A carrier's deck is raised by one upright screw. Design the block that holds the screw's thrust bearings and carries its gearbox. Datum: the screw's axis, heights from the floor plate.

- Axial load: up to 6.8 kN in normal lifting, and up to 12 kN down or up when the drive meets an end stop.
- Two thrust bearings, 40 mm outside and 14 high, one for each direction, on a 20 mm journal. The gearbox centres the screw.
- Above the upper bearing the screw has a collar, 36 mm in diameter and 5 high.
- The gearbox, 100 × 124 mm, stands on top. Its M8 bolts are at (±40, −40) and (±40, 64) and reach up to 18 mm down.
- Floor plate: M8 threads at (±53, −18) and (±53, 42), and a 38 mm hole on the axis for the lock nut below.
- Free room: x from −69 to 67, y from −66 to 112.
- 120 a year.

One web between the two bearings can take both directions: the upper bearing presses down on it, and the lower one pulls up. It is 8 mm thick, and at 12 kN the shear round its edge is 12,000/(π × 40.5 × 8) = 12 MPa. Aluminium 6061-T6 does that easily and mills quickly, with one bearing seat cut from each face.

The seats are 40.5 wide for 40 mm bearings. The gearbox already centres the screw, so the bearings' outer washers must be free to float. The web's bore is 26, clear of the journal.

Height follows from the stack: 16 mm below the web, 8 of web, and 20 above it for bearing and collar, 44 in all. The collar stays 1 mm below the gearbox.

The outline is 132 × 140 mm, which covers the gearbox's foot and leaves room outside the bearing seats for the floor screws. Their heads sit in 23 mm deep counterbores, partly under the gearbox. The gearbox threads are 22 deep.

The part in CadQuery (millimetres):

```python
"""Jack foot. z = 0 is the ground; the floor plate's top, the brief's datum for heights, is at z = 50."""

import math
import cadquery as cq

SIDES = (-1, 1)
PITCH = {3: 0.5, 4: 0.7, 5: 0.8, 6: 1, 8: 1.25, 10: 1.5}  # ISO metric coarse
CLEAR = {3: 3.4, 4: 4.5, 5: 5.5, 6: 6.6, 8: 9, 10: 11}
LEAD_IN = 0.5


def tan(angle):
    return math.tan(math.radians(angle))


BASE_Z = 50
FOOT_HALF_L, FOOT_Y0, FOOT_Y1, FOOT_Z = 66, -58, 82, 94
FOOT_SCREWS, FOOT_CBORE = [(i * 53, y) for i in SIDES for y in (-18, 42)], (14, 23)
THRUST_Z = 74
THRUST_SEAT_D = 40.5
FOOT_WEB_D, FOOT_WEB_T = 26, 8  # the web between the two thrust bearings takes the load from above and the pull at the bottom stop from below
WORM_SCREWS = [(i * 40, y) for y in (-40, 64) for i in SIDES]


def turned(*profile):
    """Revolves a closed (radius, z) outline about z."""
    return cq.Workplane("XZ").polyline(profile).close().revolve(360, (0, 0, 0), (0, 1, 0))


def pilot_depth(m, depth):
    return depth + 3 * PITCH[m]


def tapped(m, depth):
    """Blind metric thread, with the tap drill's run-on and point."""
    core, pilot = (m - PITCH[m]) / 2, pilot_depth(m, depth)
    return turned((0, 0), (m / 2, 0), (m / 2, -depth), (core, -depth), (core, -pilot), (0, -pilot - core / tan(59)))


WORM_THREAD, FOOT_WEB_Z = 22, THRUST_Z - FOOT_WEB_T

a, c, web = THRUST_SEAT_D / 2, LEAD_IN, FOOT_WEB_D / 2
bore = turned((0, BASE_Z), (a + c, BASE_Z), (a, BASE_Z + c), (a, FOOT_WEB_Z), (web, FOOT_WEB_Z), (web, THRUST_Z), (a, THRUST_Z), (a, FOOT_Z - c), (a + c, FOOT_Z), (0, FOOT_Z))
thread = tapped(8, WORM_THREAD).val()

foot = (
    cq.Workplane("XY", origin=(0, (FOOT_Y0 + FOOT_Y1) / 2, BASE_Z))
    .box(2 * FOOT_HALF_L, FOOT_Y1 - FOOT_Y0, FOOT_Z - BASE_Z, centered=(True, True, False))
    .edges("|Z")
    .fillet(10)
    .cut(bore)
    .faces(">Z")
    .workplane(origin=(0, 0, FOOT_Z))
    .pushPoints(FOOT_SCREWS)
    .cboreHole(CLEAR[8], *FOOT_CBORE)
)
for x, y in WORM_SCREWS:
    foot = foot.cut(cq.Workplane(obj=thread.translate(cq.Vector(x, y, FOOT_Z))))

result = foot
```
